Hand charging of a breaker's springs works through a 24-tooth ratchet. One pawl on the lever feeds it and another on the fixed plate holds it; I want one part for both places, so 1000 a year.

Put the origin at the ratchet's centre, with the loaded tooth face along the x axis. The teeth reach from radius 26 to 30, and their faces are radial. The pawl turns on an 8 mm stud at radius 46, 45 degrees round, which leaves 8.2 mm between collar and circlip. A light tension spring, about 4 N, is anchored at radius 60, 5 degrees round. Its other hook needs a 6 mm grooved post on the pawl.

The ratchet carries 18 N m. The pawl must not jump out under load, and must click over the teeth for years with little grease.

At a mean tooth radius of 28 mm the pawl takes 18 / 0.028 = 640 N. What matters most is where that thrust passes. The tooth pushes at right angles to its face, along x = 28, while the stud stands at x = 32.5. The 4.5 mm offset turns the tip toward the root, so load pulls the pawl in.

The tip's corner is drawn at radius 26.1, almost the full tooth depth. Its 0.5 mm rounding leaves the face flat from radius 26.9 outward, which gives 25 mm² of contact and 26 MPa. The body widens from the tip to 16 mm round the stud.

Behind the stud a short tail carries the spring's post, 14 mm from the pivot and pointing straight out from the ratchet. From there the spring's pull presses the tip in.

I cut it from 8 mm 16MnCr5, drill the 8 and 6 mm holes, and case-harden it: the tip needs a hard skin, the body a tough core. It is flat and symmetrical through its thickness.

The model, in CadQuery:

```python
"""Pawl. Drawn about the ratchet's centre, with its tip in the gap on the x axis; the tail carries the spring's post."""

import math
import cadquery as cq

O = (0, 0)


def polar(centre, radius, angle):
    return centre[0] + radius * math.cos(math.radians(angle)), centre[1] + radius * math.sin(math.radians(angle))


RATCHET_R = 30
RATCHET_ROOT_R = 26
PAWL_T = 8
PAWL_R = 46
PAWL_LEAD = 45
POST_R = 60
STUD_D = 8
POST_D = 6


def lever_arm(hub_r, length, eye_r, thickness):
    lean = 90 - math.degrees(math.asin((hub_r - eye_r) / length))
    eye, half = (length, 0), thickness / 2
    a, b, c, d = polar(O, hub_r, lean), polar(O, hub_r, -lean), polar(eye, eye_r, -lean), polar(eye, eye_r, lean)
    return (
        cq.Workplane("XY", origin=(0, 0, -half))
        .moveTo(*a)
        .threePointArc((-hub_r, 0), b)
        .lineTo(*c)
        .threePointArc((length + eye_r, 0), d)
        .close()
        .extrude(thickness)
    )


pivot, half = polar(O, PAWL_R, PAWL_LEAD), PAWL_T / 2
tail = (
    lever_arm(8, POST_R - PAWL_R, 6.5, PAWL_T)
    .rotate((0, 0, 0), (0, 0, 1), PAWL_LEAD)
    .translate((*pivot, 0))
)

tip = (RATCHET_ROOT_R + 0.1, 0.15)
pawl = (
    cq.Workplane("XY", origin=(0, 0, -half))
    .polyline([tip, (RATCHET_R + 0.5, 0.15), (38, 12), (39, 31), (28, 30), (30, 9)])
    .close()
    .extrude(PAWL_T)
    .edges(cq.selectors.NearestToPointSelector((*tip, 0)))
    .fillet(0.5)
    .edges(cq.selectors.NearestToPointSelector((38, 12, 0)))
    .fillet(10)
    .edges(cq.selectors.NearestToPointSelector((30, 9, 0)))
    .fillet(4)
    .union(tail)
)

# Rounds the inside corners where the body meets the tail, milled along z.
pawl = pawl.edges(cq.selectors.BoxSelector((27, 24.5, -1), (40, 29, 1))).fillet(3)

pawl = (
    pawl.faces(">Z")
    .workplane(origin=(0, 0, 0))
    .pushPoints([pivot])
    .hole(STUD_D)
    .faces(">Z")
    .workplane(origin=(0, 0, 0))
    .pushPoints([polar(O, POST_R, PAWL_LEAD)])
    .hole(POST_D)
)

result = pawl
```
